We need the upper housing of a robot servo, 50,000 a year. It closes the greased gear space, steadies the shafts and mounts the servo in its frame. Heights are from the servo's base, x from the body's middle.

It sits on the case at 25.4 mm, where two pegs, 1.66 over their corners and 1.8 high, stand at x = ±19.2, y = 4.9. The case is 40.5 x 20 there, and a lip 0.5 high, 0.75 in from its edge, comes up inside the cover. Four 2 mm tapping screws on 35.8 x 15.1 come up to 30.9. At x = 10 a 12 x 3 bearing has its underside at 33.3 and takes 280 N; the 6 mm shaft goes on up, and the horn starts at 38.6. Gear pins of 2.0 at x = -1 and 1.5 at x = -10.2 end at 35.2. Their gears end at 32.4, inside a dish 4.9 across, and at 33.3; the first pin's top takes 150 N. A 10.7 x 15.7 label, 0.15 thick, is glued on top.

The frame has a 41 x 20.5 opening and four screws on 49 x 10 with 5 mm grommets. They hold 1.32 N m. Indoors, some dust.

The cover has to hold a bearing and two pins in line with the case below, so a single core forms all their seats and those of the pegs. It is injection moulded in PA6-GF30 with walls of about 1.1 mm.

A boss comes down to 0.1 mm above each gear. Less the bore's 0.3 mm lead-in and the pin's 0.1 mm end chamfer, that supports the thick pin over 2.3 mm, about 150 / (2 x 2.3) = 33 MPa, and the thin one over 1.4 mm. A raised deck at 36.2 mm, with a nub over the thick pin, gives the pins' ends their headroom while the roof beside it stays lower.

The bearing goes in from below, between six crush ribs, against a shoulder in a conical boss that ends at 38.0, clear of the horn. One peg has a round hole and the other a slot 0.2 mm longer, so the pegs' spacing can vary. The screws form their threads in 1.75 mm pilot holes. The tabs are 2.7 mm thick, and their 5 mm seats open outward through 3.7 mm gaps, so grommets push in from the end.

The model, in CadQuery:

```python
"""Top cover."""

import math
import cadquery as cq

LENGTH, WIDTH, HEIGHT = 40.5, 20.0, 38.0
CORNER_R = 1.3
DRAFT = 0.5  # degrees on the walls, away from the upper seam
BOSS_DRAFT = 1.0  # degrees on bosses and pockets
TOP_SEAM = 25.4
LAP_H = 0.5
TOP_LAP = 0.65
INSIDE_R, FLOOR_R = 0.55, 0.35  # upright and level inside corners of the chambers
DOWEL_X = 19.2
DOWEL_Y = 4.9
DOWEL_D = 1.6
DOWEL_SLOT = 0.2
DOWEL_HOLE_L = 2.0
DOWEL_LAND_D = 3.0
OUT_X, MID_X = 10.0, -1.0  # output shaft, centre pin
END_X = -10.2
ROOF_Z, ROOF_LOW_Z, ROOF_KNEE_X, ROOF_R = 35.5, 33.5, -1.8, 0.6
ROOF_BEVEL_X, ROOF_BEVEL_Z = 17.9, 33.2
PAD_Z, PAD_W, PAD_DRAFT = 36.2, 18.4, 4.0  # both raised pads
PANEL_X0, PANEL_X1, PANEL_SLOPE, PANEL_CORNER, PANEL_R = -14.1, -1.4, 39.0, 1.2, 0.35  # label deck
PAD_X0, PAD_X1, PAD_CORNER, PAD_R = 0.0, 18.0, 0.5, 0.25  # output pad
NUB_R, NOTCH_R = 1.8, 3.1
BOSS_FOOT_D, BOSS_TOP_D, BOSS_R = 13.8, 11.3, 0.3
RECESS_D, RECESS_DEPTH, SHAFT_HOLE_D = 9.5, 0.2, 6.2
LABEL_X, LABEL_L, LABEL_W, LABEL_T, LABEL_R, LABEL_PLAY = -7.7, 10.7, 15.7, 0.15, 0.5, 0.15
TAB_SPAN, TAB_T, TAB_ROOT_W, TAB_TIP_W, TAB_R, TAB_EDGE = 54.5, 2.7, 19.6, 19.1, 1.2, 0.15
SEAT_X, SEAT_Y, SEAT_D, SEAT_GAP = 49.0, 10.0, 5.0, 3.7  # standard servo mounting pattern, 49 x 10
TOP_WALL = 1.1
CEILING_Z, CEILING_X0, CEILING_X1, CEILING_W = 34.6, -13.2, 15.5, 15.8  # cored out under the pads
BEARING_WALL, TOP_BOSS_D = 1.1, 4.2  # round the bearing, and round the pins' upper ends
CRUSH_RIBS, CRUSH_RIB_R = 6, 0.4  # in the bearing's seat
DECK_Z, DECK_T = 22.9, 1.5
THRUST_H = 0.2
SCREW_X, SCREW_Y = 35.8, 15.1
SCREW_PILOT_D = 1.75
SCREW_PILOT_ZS = (32.3, 33.6)  # the pilots core the columns up to the roof: -x end, output end
COLUMN_D = 4.0
FLOAT, FACE_GAP = 0.1, 0.4  # end float at each thrust face; between faces that pass each other
LEAD_IN = 0.3
CRUSH = 0.1
SEAT_PLAY = 0.05
WHEEL_1_FACE = 0.8
WHEEL_3_FACE = 2.2
PINION_1_FACE, PINION_2_FACE, PINION_3_FACE = 1.9, 2.9, 4.8
HAT_H = 6.0
DISH_DEPTH = 0.6
MID_PIN_D = 2.0
MID_PIN_L = 13.8
END_PIN_D = 1.5
PIN_TOP_PLAY = 0.02
PIN_END_ROOM = 0.15
UPPER_OUTSIDE, UPPER_WIDTH, UPPER_RELIEF = 12.0, 3.0, 10.4  # the seat's floor is relieved, so that it touches the outer ring only
RELIEF_H = 0.3
UPPER_Z = 33.3
MOTOR_Z = DECK_Z - DECK_T
GEAR_1_Z = DECK_Z + THRUST_H + FLOAT
GEAR_2_Z = GEAR_1_Z + WHEEL_1_FACE + FACE_GAP
GEAR_2_TOP = GEAR_2_Z + HAT_H + PINION_2_FACE
GEAR_3_Z = GEAR_1_Z + WHEEL_1_FACE + PINION_1_FACE + FLOAT
WHEEL_3_Z = GEAR_3_Z + PINION_3_FACE
PINION_3_SHANK = WHEEL_3_FACE - DISH_DEPTH
PINION_3_TOP = WHEEL_3_Z + PINION_3_SHANK
PIN_TOP = MOTOR_Z + MID_PIN_L


def lean(height, angle=DRAFT):
    return height * math.tan(math.radians(angle))


def level(z, x=0.0):
    """A level workplane at height z."""
    return cq.Workplane("XY", origin=(x, 0, z))


def rounded(length, width, radius):
    """A rounded rectangle."""
    return cq.Sketch().rect(length, width).vertices().fillet(radius).reset()


def cone(foot_r, top_r, height, x, z):
    """An upright cone that stands on height z."""
    return cq.Workplane(obj=cq.Solid.makeCone(foot_r, top_r, height, cq.Vector(x, 0, z)))


def chamber_plan(inset, column_r, corner_r=0.0):
    """Room inside the wall, less four corner blocks, each rounded about its screw."""
    at_columns = cq.selectors.BoxSelector((-SCREW_X / 2, -SCREW_Y / 2, -1), (SCREW_X / 2, SCREW_Y / 2, 1))
    plan = (
        cq.Sketch()
        .rect(LENGTH - 2 * inset, WIDTH - 2 * inset)
        .rarray(SCREW_X + 2 * column_r, SCREW_Y + 2 * column_r, 2, 2)
        .rect(4 * column_r, 4 * column_r, mode="s")
        .reset()
    )
    if corner_r:
        plan = plan.vertices(-at_columns).fillet(corner_r).reset()
    return plan.vertices(at_columns).fillet(column_r).reset()


def eaves(body):
    """The edges where a body's roof meets its walls."""
    faces = body.faces().vals()
    walls = [e for f in faces if abs(f.normalAt().z) < 0.1 for e in f.Edges()]
    roof = [e for f in faces if f.normalAt().z > 0.3 for e in f.Edges()]
    return body.newObject([e for e in roof if any(e.isSame(w) for w in walls)])


def turned(profile):
    """Half a section, from (radius, z) points, revolved about z."""
    return cq.Workplane("XZ").polyline(profile).close().revolve(360, (0, 0, 0), (0, 1, 0))


def bore(diameter, z, depth, taper=0.0, lead=LEAD_IN):
    """The room of a round seat with a lead-in, up from its mouth at z."""
    radius = diameter / 2
    return turned([(0, z), (radius + lead, z), (radius, z + lead), (radius - lean(depth, taper), z + depth), (0, z + depth)])


def bearing_seat():
    """Room for an outer ring between crush ribs, up from its mouth on z = 0."""
    rib = turned([
        (0, LEAD_IN), (CRUSH_RIB_R - LEAD_IN, LEAD_IN), (CRUSH_RIB_R, 3 * LEAD_IN),
        (CRUSH_RIB_R, UPPER_WIDTH + LEAD_IN), (0, UPPER_WIDTH + LEAD_IN),
    ]).val()
    ribs = (
        cq.Workplane("XY")
        .polarArray((UPPER_OUTSIDE - CRUSH) / 2 + CRUSH_RIB_R, 30, 360, CRUSH_RIBS)
        .eachpoint(lambda loc: rib.moved(loc))
    )
    relief = level(0).circle(UPPER_RELIEF / 2).extrude(UPPER_WIDTH + RELIEF_H)
    return bore(UPPER_OUTSIDE + SEAT_PLAY, 0, UPPER_WIDTH).cut(ribs).union(relief)


half = LENGTH / 2
fall = (ROOF_Z - ROOF_LOW_Z) / (half + ROOF_KNEE_X)
pins = ((MID_X, PINION_3_TOP + FLOAT, MID_PIN_D), (END_X, GEAR_2_TOP + FLOAT, END_PIN_D))  # axis, thrust face, diameter

# Hood: the roof falls toward the -x end and is bevelled at the output end
roof = (
    cq.Workplane("XZ")
    .polyline([(-half - 1, TOP_SEAM), (half + 1, TOP_SEAM), (half + 1, ROOF_BEVEL_Z - 1), (ROOF_BEVEL_X, ROOF_Z),
               (ROOF_KNEE_X, ROOF_Z), (-half - 1, ROOF_LOW_Z - fall)])
    .close()
    .extrude(WIDTH, both=True)
)
cover = (
    level(TOP_SEAM)
    .placeSketch(rounded(LENGTH, WIDTH, CORNER_R))
    .extrude(PAD_Z - TOP_SEAM, taper=DRAFT)
    .intersect(roof)
)
cover = eaves(cover).fillet(ROOF_R)

# Label deck with its sloped front, and the nub that backs the centre pin
drop = PAD_Z - ROOF_LOW_Z
grow, foot = lean(drop, PAD_DRAFT), PANEL_X0 - lean(drop, PANEL_SLOPE)
panel = (
    level(PAD_Z)
    .placeSketch(
        rounded(PANEL_X1 - PANEL_X0, PAD_W, PANEL_CORNER).moved(cq.Location((PANEL_X0 + PANEL_X1) / 2, 0, 0)),
        rounded(PANEL_X1 + grow - foot, PAD_W + 2 * grow, PANEL_CORNER + grow).moved(
            cq.Location((foot + PANEL_X1 + grow) / 2, 0, -drop)
        ),
    )
    .loft(ruled=True)
    .faces(">Z").edges().fillet(PANEL_R)
)
nub = cone(NUB_R + grow, NUB_R, drop, MID_X, ROOF_LOW_Z).faces(">Z").edges().fillet(PAD_R)
label = (
    level(PAD_Z - LABEL_T, LABEL_X)
    .placeSketch(rounded(LABEL_L + 2 * LABEL_PLAY, LABEL_W + 2 * LABEL_PLAY, LABEL_R))
    .extrude(LABEL_T)
)
cover = cover.union(panel).union(nub).cut(label)

# Output pad, notched round the nub, and the conical bearing boss
spread = lean(PAD_Z - CEILING_Z, PAD_DRAFT)
pad = (
    level(CEILING_Z, (PAD_X0 + PAD_X1) / 2)
    .placeSketch(rounded(PAD_X1 - PAD_X0 + 2 * spread, PAD_W + 2 * spread, PAD_CORNER + spread))
    .extrude(PAD_Z - CEILING_Z, taper=PAD_DRAFT)
    .cut(cone(NOTCH_R - grow, NOTCH_R, drop, MID_X, ROOF_LOW_Z))
    .faces(">Z").edges().fillet(PAD_R)
)
boss = cone(BOSS_FOOT_D / 2, BOSS_TOP_D / 2, HEIGHT - PAD_Z, OUT_X, PAD_Z).faces(">Z").edges().fillet(BOSS_R)
recess = cone(RECESS_D / 2 - RECESS_DEPTH, RECESS_D / 2, RECESS_DEPTH, OUT_X, HEIGHT - RECESS_DEPTH)
cover = cover.union(pad).union(boss).cut(recess)

# Mounting tabs, each with two open seats
root = half - CORNER_R
seats = level(TOP_SEAM).pushPoints([(SEAT_X / 2, SEAT_Y / 2), (SEAT_X / 2, -SEAT_Y / 2)]).circle(SEAT_D / 2).extrude(TAB_T)
gaps = (
    level(TOP_SEAM)
    .pushPoints([((SEAT_X + SEAT_D) / 2, SEAT_Y / 2), ((SEAT_X + SEAT_D) / 2, -SEAT_Y / 2)])
    .rect(SEAT_D, SEAT_GAP)
    .extrude(TAB_T)
)
throats = cq.selectors.BoxSelector(
    (SEAT_X / 2, -(SEAT_Y + SEAT_D) / 2, TOP_SEAM), (TAB_SPAN / 2 - 0.5, (SEAT_Y + SEAT_D) / 2, TOP_SEAM + TAB_T)
)
tab = (
    level(TOP_SEAM)
    .polyline([(root, -TAB_ROOT_W / 2), (TAB_SPAN / 2, -TAB_TIP_W / 2), (TAB_SPAN / 2, TAB_TIP_W / 2), (root, TAB_ROOT_W / 2)])
    .close()
    .extrude(TAB_T)
    .edges("|Z and >X").fillet(TAB_R)
    .cut(seats)
    .cut(gaps)
    .edges("|Z").edges(throats).fillet(TAB_R)
    .faces(">Z").edges().fillet(TAB_EDGE)
)
cover = cover.union(tab).union(tab.mirror("YZ"))

# The thickened wall at both pegs, from the upper seam
dowel_lands = (
    level(TOP_SEAM)
    .pushPoints([(-DOWEL_X, DOWEL_Y), (DOWEL_X, DOWEL_Y)])
    .circle(DOWEL_LAND_D / 2)
    .extrude(ROOF_Z - TOP_SEAM, taper=-DRAFT)
)

# Gear chamber, less its screw columns and bosses
depth = ROOF_Z - TOP_SEAM
ceiling = (
    cq.Workplane("XZ")
    .polyline([(-half, TOP_SEAM), (half, TOP_SEAM), (half, ROOF_BEVEL_Z - 1.5 * TOP_WALL),
               (ROOF_BEVEL_X - TOP_WALL / 2, ROOF_Z - TOP_WALL), (ROOF_KNEE_X, ROOF_Z - TOP_WALL), (-half, ROOF_LOW_Z - TOP_WALL)])
    .close()
    .extrude(WIDTH, both=True)
)
hollow = (
    level(TOP_SEAM)
    .placeSketch(
        chamber_plan(TOP_WALL, COLUMN_D / 2, INSIDE_R),
        chamber_plan(TOP_WALL + lean(depth), COLUMN_D / 2 + lean(depth), INSIDE_R - lean(depth)).moved(cq.Location(0, 0, depth)),
    )
    .loft(ruled=True)
    .intersect(ceiling)
)
hollow = eaves(hollow).fillet(FLOOR_R)
core = (
    level(ROOF_LOW_Z - TOP_WALL, (CEILING_X0 + CEILING_X1) / 2)
    .placeSketch(rounded(CEILING_X1 - CEILING_X0, CEILING_W, PANEL_CORNER))
    .extrude(CEILING_Z - ROOF_LOW_Z + TOP_WALL, taper=BOSS_DRAFT)
)
hollow = hollow.union(core).faces(">Z").edges().fillet(FLOOR_R)
ring = UPPER_OUTSIDE / 2 + BEARING_WALL
hollow = hollow.cut(cone(ring, ring + lean(UPPER_WIDTH, BOSS_DRAFT), UPPER_WIDTH, OUT_X, UPPER_Z))
for x, face, _ in pins:
    hollow = hollow.cut(cone(TOP_BOSS_D / 2, TOP_BOSS_D / 2 + lean(PIN_TOP - face, BOSS_DRAFT), PIN_TOP - face, x, face))
hollow = hollow.cut(dowel_lands)
lap = level(TOP_SEAM).placeSketch(chamber_plan(TOP_LAP, COLUMN_D / 2)).extrude(LAP_H).cut(dowel_lands)
cover = cover.cut(hollow).cut(lap)

# Seats of the upper bearing and the pins, and the screws' pilot holes
cover = cover.cut(bearing_seat().translate((OUT_X, 0, UPPER_Z)))
cover = cover.cut(level(UPPER_Z, OUT_X).circle(SHAFT_HOLE_D / 2).extrude(HEIGHT - UPPER_Z))
for x, face, pin_d in pins:
    cover = cover.cut(bore(pin_d + PIN_TOP_PLAY, face, PIN_TOP + PIN_END_ROOM - face).translate((x, 0, 0)))
for end, top in zip((-1, 1), SCREW_PILOT_ZS):
    pilot = bore(SCREW_PILOT_D, TOP_SEAM, top - TOP_SEAM, DRAFT, LEAD_IN / 2)
    for side in (-1, 1):
        cover = cover.cut(pilot.translate((end * SCREW_X / 2, side * SCREW_Y / 2, 0)))

# Hole and slot for the pegs
peg_hole = level(TOP_SEAM).center(DOWEL_X, DOWEL_Y).circle(DOWEL_D / 2).extrude(DOWEL_HOLE_L, taper=DRAFT)
peg_slot = level(TOP_SEAM).center(-DOWEL_X, DOWEL_Y).slot2D(DOWEL_SLOT + DOWEL_D, DOWEL_D).extrude(DOWEL_HOLE_L, taper=DRAFT)
cover = cover.cut(peg_hole).cut(peg_slot)

result = cover
```
